- Seals the spout of an oil bottle from above, under a hinged lid.
- Datum: the spout's rim at z = 0, 9.7 mm across outside and 7.65 inside.
- Lid: a socket over the spout's centre. With the lid locked its mouth is at z = 4.1. It is 4.5 mm in bore and 3.3 deep, with a ring of 4.0 mm bore halfway up, stepped on its upper side.
- The lid turns about a line 31 mm behind the spout and 4.3 below its rim, so the seal meets the rim in an arc.
- Play and scatter move the lid by up to 0.8 mm against the rim.
- The lock can press with only 2 to 4 N.
- It must stay in the lid for years of opening. Cooking oil, food contact, 70 °C.
- 200,000 a year.

A solid stopper can't take up 0.8 mm of scatter at 4 N. I make a soft pad that can dish: food-grade silicone of 35 Shore A, 13 mm across and 3.4 thick, on a slim 4 mm neck.

The pad's back lies 2 mm below the socket. The rim presses near its edge while only the neck holds its middle, so it bends back into that gap and tilts to suit the lid's arc. Locked, its face would lie 1.3 mm below the rim, which leaves about 0.5 of squeeze at the worst scatter. At 13 mm it overlaps the rim by 1.6 all round.

The neck ends in a 4.8 mm head, which is pushed past the socket's ring and sits behind its step. No glue is needed.

It is compression-moulded and parted at the pad's back, so the sealing face has no flash line.

The part in OpenSCAD (millimetres):

```openscad
// Spout plug. A soft pad on a slim neck, which gives under the 2 to 4 N of the lock's ramp; its head sits behind the ring in the lid's socket.
// Here z = 0 is the pad's back, which lies 2.1 above the spout's rim when the lid is locked.

$fn = 96;

PAD_D = 13;
PAD_T = 3.4;
PAD_NECK = 4;
PAD_HEAD = 4.7;
PAD_GAP = 2;
PAD_SOCKET_L = 3.3;

r = PAD_HEAD / 2 + 0.05;
neck = PAD_NECK / 2;
top = PAD_GAP + PAD_SOCKET_L;
ring = top - PAD_SOCKET_L / 2;

module plug() {
    rotate_extrude()
        polygon([
            [0, -PAD_T],
            [PAD_D / 2, -PAD_T],
            [PAD_D / 2, 0],
            [neck, 0],
            [neck, ring],
            [r, ring],
            [r, top - 0.4],
            [r - 0.4, top],
            [0, top]
        ]);
}

plug();
```
